The truck's plastic roof covers are held by M6 button-head screws, tightened to about 4 kN into the steel frame. Plastic under that preload creeps, and then cracks or comes loose. We need a small part at each screw that takes the preload and still holds the cover down.

The cover is 4.5 mm thick there and lies on the frame. Its holes are 9.5 mm. The screw's head is 10.5 mm across. The cover should be held without being clamped, so that it can settle and move a little with temperature. Fitters take the covers off often, indoors. Six per truck, 1,200 a year.

At 1,200 a year this is bar work on an automatic lathe, so I choose free-cutting 11SMnPb30, zinc plated.

It is a flanged sleeve. The shank stands on the frame and is 4.8 mm long, 0.3 mm more than the cover is thick, so the screw clamps steel on steel and the cover stays free. The shank's 9 mm has 0.5 mm of play in the 9.5 mm hole. The bore is 6.6 mm, the usual clearance for M6.

The flange is 14 mm across and 1 mm thick. It overlaps the hole's edge by about 2 mm all round, and the screw's head lies wholly on it. A 0.4 mm chamfer at the foot helps the bush into the hole. It leaves a ring of 8.2 by 6.6 mm, 18.6 mm², which carries 4 kN at 215 MPa, below the yield of drawn bar.

The part in OpenSCAD (millimetres):

```openscad
// Roof bush. Takes a screw's preload off the plastic; z = 0 bears on the frame.

$fn = 96;

CLEAR_6 = 6.6;
COVER_T = 4.5;
BUSH_SHANK = 9;
BUSH_FLANGE = [14, 1];
COVER_FLOAT = 0.3;

bore = CLEAR_6 / 2;
shank = BUSH_SHANK / 2;
flange = BUSH_FLANGE[0] / 2;
grip = COVER_T + COVER_FLOAT;

// Revolves corners (r, z) about z.
module turned(profile) {
    rotate_extrude() polygon(profile);
}

turned([
    [bore, 0],
    [shank - 0.4, 0],
    [shank, 0.4],
    [shank, grip],
    [flange, grip],
    [flange, grip + BUSH_FLANGE[1]],
    [bore, grip + BUSH_FLANGE[1]]
]);
```
